The output cable of a guitar pickup has a bare tinned braid, 2.8 mm thick. We need the part that ties this braid to the pickup's flat metal back, electrically and mechanically.

Take the 3 mm fixing screw as the datum; its head is 6 mm across. The braid runs crosswise with its centre 9.2 mm from the screw, and is soldered on together with a thin ground wire before the part is fitted. Two 3 mm screw tips stand out of the back 5 mm to either side of the fixing screw. The part sits 7° off square to their line and must not touch them. The flat of the back ends 14.9 mm from the screw, on the braid's side.

A tug on the cable lifts the braid with 20 N. Make 10,000 a year.

Soldering and bending both suit brass, so the lug is C260, 0.8 mm thick, made in a progressive die and then tinned.

The ring end is 6.5 mm wide round a 3.3 mm hole. That leaves about 0.2 mm to the screw tips at either side, so it can't be wider. Beyond them it narrows to a 4.4 mm neck.

The pad is 8.2 mm wide and ends 12.6 mm from the screw in an upturned lip 3 mm high. The braid lies 1.2 mm from the lip, and solder fills the corner, so the joint has two faces to hold.

A 20 N lift bends the lug most at the edge of the screw's head: 20 x 6.2 = 124 N·mm over 0.69 mm³ is 179 MPa. Annealed brass would yield, so the strip should be at least quarter-hard, which still takes the bend of 0.8 mm inside radius.

The model, in FreeCAD:

```python
"""Ground lug."""

import math

import FreeCAD as App
import Part
from FreeCAD import Vector

BEND_R = 0.8
CLEAR_D = 3.3
LUG_W = 6.5
LUG_SHOULDER = 5.3
LUG_NECK_W = 4.4
LUG_R = 0.4
PAD_W, PAD_FROM, LUG_L = 8.2, 7.2, 12.6
LUG_T, LUG_LIP_H = 0.8, 3


def turned_up(at, height, t, r):
    """Section of a sheet's right-angle bend and its flange, whose outer face stands at y = at."""
    def bend(radius):
        d = radius * math.sqrt(0.5)
        return Vector(0, at - r - t + d, r + t - d)

    start = Vector(0, at - r - 2 * t, 0)
    outer_from = Vector(0, at - r - t, 0)
    outer_to = Vector(0, at, r + t)
    inner_from = Vector(0, at - t, t + r)
    inner_to = Vector(0, at - r - t, t)
    flange = Part.makePolygon(
        [outer_to, Vector(0, at, height), Vector(0, at - t, height), inner_from]
    )
    flat = Part.makePolygon([inner_to, Vector(0, at - r - 2 * t, t), start, outer_from])
    outer = Part.Arc(outer_from, bend(r + t), outer_to).toShape()
    inner = Part.Arc(inner_from, bend(r), inner_to).toShape()
    return Part.Face(Part.Wire([outer] + flange.Edges + [inner] + flat.Edges))


flat_end = LUG_L - BEND_R - LUG_T
round_end = Part.Arc(
    Vector(-LUG_W / 2, 0, 0), Vector(0, -LUG_W / 2, 0), Vector(LUG_W / 2, 0, 0)
).toShape()
outline = Part.makePolygon([
    Vector(LUG_W / 2, 0, 0),
    Vector(LUG_W / 2, LUG_SHOULDER, 0),
    Vector(LUG_NECK_W / 2, LUG_SHOULDER, 0),
    Vector(LUG_NECK_W / 2, PAD_FROM, 0),
    Vector(PAD_W / 2, PAD_FROM, 0),
    Vector(PAD_W / 2, flat_end, 0),
    Vector(-PAD_W / 2, flat_end, 0),
    Vector(-PAD_W / 2, PAD_FROM, 0),
    Vector(-LUG_NECK_W / 2, PAD_FROM, 0),
    Vector(-LUG_NECK_W / 2, LUG_SHOULDER, 0),
    Vector(-LUG_W / 2, LUG_SHOULDER, 0),
    Vector(-LUG_W / 2, 0, 0),
])
lug = Part.Face(Part.Wire([round_end] + outline.Edges)).extrude(Vector(0, 0, LUG_T))
corners = [
    e for e in lug.Edges
    if e.BoundBox.ZLength > LUG_T / 2
    and LUG_SHOULDER - 0.01 < e.CenterOfMass.y < PAD_FROM + 0.01
]
lug = lug.makeFillet(LUG_R, corners)
lug = lug.cut(Part.makeCylinder(CLEAR_D / 2, LUG_T))

# the lip that the braid is soldered against
lip = turned_up(LUG_L, LUG_LIP_H, LUG_T, BEND_R).extrude(Vector(PAD_W, 0, 0))
lip = lip.translated(Vector(-PAD_W / 2, 0, 0))

result = lug.fuse(lip).removeSplitter()
Part.show(result)
```
